A robot's base joint is driven by a 9 mm wide belt of 3 mm GT pitch from a flanged 32-tooth motor pulley, and the driven wheel must slow it by 1.5 to 1. It sits at the lower end of a hollow shaft, on a seat 35.04 mm in diameter and 11.5 mm long against a shoulder; a bearing of 45 mm bore, already pressed onto the shaft above, went on over that same end. At peak the wheel passes 3.4 Nm, turning at up to 3,850 rpm in a dry, closed base. During assembly and belt changes the belt is lifted over the wheel from below, by hand through a window, and 3,000 wheels are needed a year.

The ratio sets 32 × 1.5 = 48 teeth, which makes the wheel 45.07 mm over the teeth. That is more than the bearing's 45 mm bore, so the teeth can't be part of the shaft: they are a separate ring, put on after the bearing.

The ring has a 35.00 mm bore and is pressed onto the seat with 0.04 mm of interference. Under the grooves 3.9 mm of metal remains, too little for a useful set screw or key, and at 3.4 Nm the belt pulls with only 3.4 / 0.0229 = 150 N.

It has no flanges, since the belt must slip on from below; the motor's pulley guides it. The teeth are 11.5 mm wide, 2.5 mm more than the belt, to allow for wander.

Toothed 6061-T6 bar already has the grooves, so turning leaves only the bore, the two faces and a lead-in to cut.

The part in build123d (millimetres):

```python
"""Pulley 1. z = 0 is the upper end of its hollow shaft, and z points down; the ring's upper face, at z = 71.5, meets the shoulder."""

import math
from functools import cache
from typing import NamedTuple
from build123d import *

LEAD_IN = 0.5


def spot(axis, u, v, level):
    return Vector({"x": (level, u, v), "y": (u, level, v), "z": (u, v, level)}[axis[-1]])


def polar(at, r, angle):
    return at[0] + r * math.cos(math.radians(angle)), at[1] + r * math.sin(math.radians(angle))


def turned(axis, profile, at=(0, 0)):
    """A closed profile of (r, level) or (r, level, corner radius) revolved about an axis through at."""
    corners = [spot(axis, at[0] + p[0], at[1], p[1]) for p in profile]
    face = Face(Wire.make_polygon(corners))
    for p, corner in zip(profile, corners):
        if len(p) > 2:
            face = face.fillet_2d(p[2], [face.vertices().sort_by_distance(corner)[0]])
    return Solid.revolve(face, 360, Axis(spot(axis, *at, 0), spot(axis, 0, 0, 1)))


def stepped(axis, *steps, at=(0, 0)):
    """A stepped round from level, diameter, level, diameter, ..., level."""
    walls = [(d / 2, h) for k, d in enumerate(steps[1::2]) for h in (steps[2 * k], steps[2 * k + 2])]
    return turned(axis, [(0, steps[0]), *walls, (0, steps[-1])], at)


def block(x0, x1, y0, y1, z0, z1):
    (x0, x1), (y0, y1), (z0, z1) = sorted((x0, x1)), sorted((y0, y1)), sorted((z0, z1))
    return Solid.make_box(x1 - x0, y1 - y0, z1 - z0, Plane((x0, y0, z0)))


class Pulley(NamedTuple):
    """The teeth lie from start to start + width; the hub begins at hub_z.
    Pulley 1 is pressed on, without key or screw. A key drives pulleys 2 and 3 and a set screw holds them along the shaft;
    pulleys 4 to 6 have two set screws on flats at right angles."""
    teeth: int
    pitch: float
    bore: float
    hub_d: float
    hub_l: float
    start: float
    width: float
    screw: float
    hub_z: float = 0

    @property
    def pitch_r(self):
        return self.teeth * self.pitch / math.pi / 2

    @property
    def r(self):
        return self.pitch_r - CORD_DEPTH[self.pitch]

    @property
    def screw_z(self):
        return self.hub_z + self.hub_l / 2

    @property
    def screw_ways(self):
        return ["+y"] if self.bore in KEYS else ["+y", "+x"]


CORD_DEPTH = {2: 0.254, 3: 0.381}  # 2GT and 3GT belts: from the pulley's tips to the pitch line
GROOVE = {2: [(0.75, 0), (0.65, 0.04), (0.6, 0.13), (0, 0.76)], 3: [(1.16, 0), (0.99, 0.06), (0.9, 0.22), (0, 1.17)]}  # 2GT, 3GT: half width, depth
KEYS = {10: (3, 1.8, 1.4), 14: (5, 3, 2.3), 38: (5, 3, 2.3)}
PULLEY_1 = Pulley(48, 3, 38, 52, 12, 71.5, 11.5, 4)  # a toothed ring; the bore, hub and screw given here are those of its hollow shaft's upper end
PULLEY_2 = Pulley(35, 3, 14, 26, 7, 7, 12, 4)
PULLEY_3 = Pulley(30, 3, 10, 22, 7, 7, 11, 4)
PULLEY_4 = Pulley(55, 2, 24, 32.5, 8, 8, 8.5, 3)
PULLEY_5 = Pulley(36, 2, 6, 16, 5, 5, 5.5, 3)
PULLEY_6 = Pulley(40, 2, 6, 16, 5, 5, 5.5, 3)
RIM = 0.7  # the flanges of a motor's pulley
FIT = 0.02  # play of the other pulleys on their shafts


def grooves(pulley):
    """Start, middle and end of each arc round a GT pulley: lip, groove, lip and land."""
    def at(tooth, across, deep):
        return polar((0, 0), pulley.r - deep, 360 * tooth / pulley.teeth + math.degrees(across / pulley.r))
    lip, found = GROOVE[pulley.pitch], []
    for k in range(pulley.teeth):
        points = [at(k, -across, deep) for across, deep in lip] + [at(k, *p) for p in lip[2::-1]] + [at(k + 0.5, 0, 0), at(k + 1, -lip[0][0], 0)]
        found += [points[first:first + 3] for first in (0, 2, 4, 6)]
    return found


def toothed(pulley):
    rim = Wire([Edge.make_three_point_arc(*[(*p, pulley.start) for p in arc]) for arc in grooves(pulley)])
    return Solid.extrude(Face(rim), (0, 0, pulley.width))


def hub_holes(pulley):
    """The set screws' threads, and the keyway."""
    found = [stepped(way, pulley.bore / 2 - 1, pulley.screw, pulley.hub_d / 2 + 1, at=(0, pulley.screw_z)) for way in pulley.screw_ways]
    if pulley.bore in KEYS:
        side, _, deep = KEYS[pulley.bore]
        found.append(block(0, pulley.bore / 2 + deep, -side / 2, side / 2, 0, pulley.start + pulley.width + RIM + pulley.hub_l))
    return found


TUBE_D = 35


def pulley_profile(pulley, r):
    """The turned faces, with the radius r at the teeth."""
    end = pulley.start + pulley.width
    if pulley is PULLEY_1:
        return [(TUBE_D / 2 + LEAD_IN, pulley.start), (r, pulley.start), (r, end), (TUBE_D / 2, end), (TUBE_D / 2, pulley.start + LEAD_IN)]
    bore, hub = (pulley.bore + FIT) / 2, pulley.hub_d / 2
    return [(bore + 0.3, 0), (hub, 0), (hub, pulley.start), (r, pulley.start), (r, end), (bore, end), (bore, 0.3)]


@cache
def make_pulley(pulley):
    """Turned from toothed bar."""
    core = pulley.r - GROOVE[pulley.pitch][-1][1] - 0.1
    with BuildPart() as wheel:
        add(toothed(pulley))
        add(stepped("z", 0, 2 * core - 0.2, pulley.start + pulley.width), mode=Mode.SUBTRACT)
        add(turned("z", pulley_profile(pulley, core)))
        if pulley is not PULLEY_1:
            add(hub_holes(pulley), mode=Mode.SUBTRACT)
    return wheel.part


PULLEY = {1: PULLEY_1, 2: PULLEY_2, 3: PULLEY_3, 4: PULLEY_4, 5: PULLEY_5, 6: PULLEY_6}

result = make_pulley(PULLEY[1])
```
